One of two front wheels on a toy that steers by swivelling the pair on the spot. Its partner is driven through the axle. This one must be able to turn at its own speed on the same axle, or the toy would scrub its tyres in every turn.

- Axle: 2 mm plated steel, turning at up to about 200 rpm.
- Two fixed ribs, one on each side, keep the wheel in place; their faces are 5.7 mm apart.
- Tyre: soft ring, moulded 13.3 mm inside, 18 mm outside and 3.8 mm wide. It should sit stretched by about 5% and not walk off toward the toy's middle.
- Load: about 1 N on the floor, more when a child leans on it.
- Dust and hair from floors, a little grease at assembly, no upkeep.
- Quantity: 100,000 a year.

Acetal runs on steel with hardly any grease, so the wheel needs no bush: a 2.15 mm bore straight through turns on the 2 mm axle. Injection moulding gives bore and rim in one shot.

The rim is 14 mm across, which stretches the 13.3 mm tyre by 5%. A flange 1 mm thick and 15.6 mm across stops the tyre on the inner side. The outer edge tapers by 0.3 mm in radius, so the tyre can be started by hand.

The hub is 5 mm long, the full width of the wheel, to keep it from wobbling on the axle. Between the ribs it has 0.7 mm of play in all, so it can't bind. Rim and web are both about 1.5 mm thick, dished from one side, so the wheel cools evenly and stays round.

The part in OpenSCAD (millimetres):

```openscad
// Free wheel.

$fn = 96;

RUNNING_BORE = 2.15;
WHEEL_WIDTH = 5;
WHEEL_RIM_R = 7;
eps = 0.01;

// A shaft's hole, with its lead-in at z = 0.
module bore(diameter, depth) {
    lead = 0.3;
    rotate_extrude()
        polygon([
            [0, -eps],
            [diameter / 2 + lead + eps, -eps],
            [diameter / 2, lead],
            [diameter / 2, depth + eps],
            [0, depth + eps]
        ]);
}

module rim(r) {
    rotate_extrude()
        polygon([
            [0, 0],
            [r + 0.8, 0],
            [r + 0.8, 1],
            [r, 1],
            [r, WHEEL_WIDTH - 1.1],
            [r - 0.3, WHEEL_WIDTH - 0.2],
            [r - 1.4, WHEEL_WIDTH - 0.2],
            [r - 1.5, 1.5],
            [2.5, 1.5],
            [2.4, WHEEL_WIDTH],
            [0, WHEEL_WIDTH]
        ]);
}

difference() {
    rim(WHEEL_RIM_R);
    bore(RUNNING_BORE, WHEEL_WIDTH);
}
```
